- One of two opposed fingers that lift a microplate (85.48 mm wide, 14.6 mm high at most, 0.2 kg) by its long edges.
- Datum: the outer face of its finger bar, x = 0 when shut, outward positive; heights from the head's underside.
- Bar: 12 mm tall, centred 8 mm up, with M3 threads at y = ±12.
- The plate's edge lies at x = 0.74. The finger opens 5 mm and must then clear it. The plate's top should stay at least 5 mm below the head.
- The plate is taken from a carrier with a tongue 46 mm wide under its middle, and openings from y = 23 to 50 on both sides.
- An instrument tray leaves the middle 70 mm of the edge free, with 3 mm beneath.
- A spring closes the finger with 2 to 3.4 N.
- Wiped down often. 800 a year.

The plate should hang on something positive, not on friction, and still need almost no room beneath. A thin blade with hooks does that. I cut it from 0.8 mm 304 sheet, which stands wiping, and form the hooks over a mandrel because they are so short.

The hooks reach 2.5 mm inward. Opened 5 mm, they clear the plate's edge by 5 - 2.5 - 0.74 = 1.8 mm. Their upper face lies 21.7 mm below the head, which leaves 7 mm above the tallest plate.

A straight lower edge would land on the carrier's tongue. So the middle is cut out 48 mm wide and 6 mm high, and two prongs of 7 mm remain, from y = 24 to 31. They drop into the carrier's openings, and the 62 mm width fits the tray's free 70 mm.

The blade is stiff enough: 2.3 N at the hooks bends the 24 mm below the bar by about 0.02 mm. Two 3.4 mm holes take the screws, and the upper corners are rounded to 6 mm.

The model, in FreeCAD:

```python
"""Finger. Its back, on the finger bar, is x = 0; the hooks go under the plate's long edge."""

import math
import FreeCAD as App
import Part
from FreeCAD import Vector

sides = (-1, 1)  # near, far
CLEAR = {2.5: 2.9, 3: 3.4, 4: 4.5, 5: 5.5}
rack_z = 8
blade_t, blade_y, blade_top, blade_low, blade_r = 0.8, 31, 13.5, -22.5, 6
prong_w, blade_cut, hook, blade_screw_y = 7, -16.5, 2.5, 12


def bent(t):
    """The section of the sheet, bent at an inside radius of t."""
    def p(x, z):
        return Vector(x, -blade_y, z)

    def middle(r):
        return p(-t + r * math.cos(math.pi / 4), bend_z - r * math.sin(math.pi / 4))

    bend_z = blade_low + 2 * t
    edges = [
        Part.LineSegment(p(-hook, blade_low), p(-t, blade_low)),
        Part.Arc(p(-t, blade_low), middle(2 * t), p(t, bend_z)),
        Part.LineSegment(p(t, bend_z), p(t, blade_top)),
        Part.LineSegment(p(t, blade_top), p(0, blade_top)),
        Part.LineSegment(p(0, blade_top), p(0, bend_z)),
        Part.Arc(p(0, bend_z), middle(t), p(-t, blade_low + t)),
        Part.LineSegment(p(-t, blade_low + t), p(-hook, blade_low + t)),
        Part.LineSegment(p(-hook, blade_low + t), p(-hook, blade_low)),
    ]
    return Part.Face(Part.Wire([e.toShape() for e in edges]))


def round_corners(shape, y, z, r):
    """Rounds the blade's two corners at -y and y, at this height."""
    corners = [Vector(blade_t / 2, s * y, z) for s in sides]
    edges = [e for e in shape.Edges if any(e.CenterOfMass.distanceToPoint(c) < 1e-3 for c in corners)]
    return shape.makeFillet(r, edges)


t = blade_t
finger = bent(t).extrude(Vector(0, 2 * blade_y, 0))
finger = round_corners(finger, blade_y, blade_top, blade_r)

gap_y = blade_y - prong_w
gap = Part.makeBox(hook + t + 2, 2 * gap_y, blade_cut - blade_low + 2, Vector(-hook - 1, -gap_y, blade_low - 2))
finger = round_corners(finger.cut(gap), gap_y, blade_cut, 1)

for s in sides:
    finger = finger.cut(Part.makeCylinder(CLEAR[3] / 2, t, Vector(0, s * blade_screw_y, rack_z), Vector(1, 0, 0)))

result = finger
Part.show(result)
```
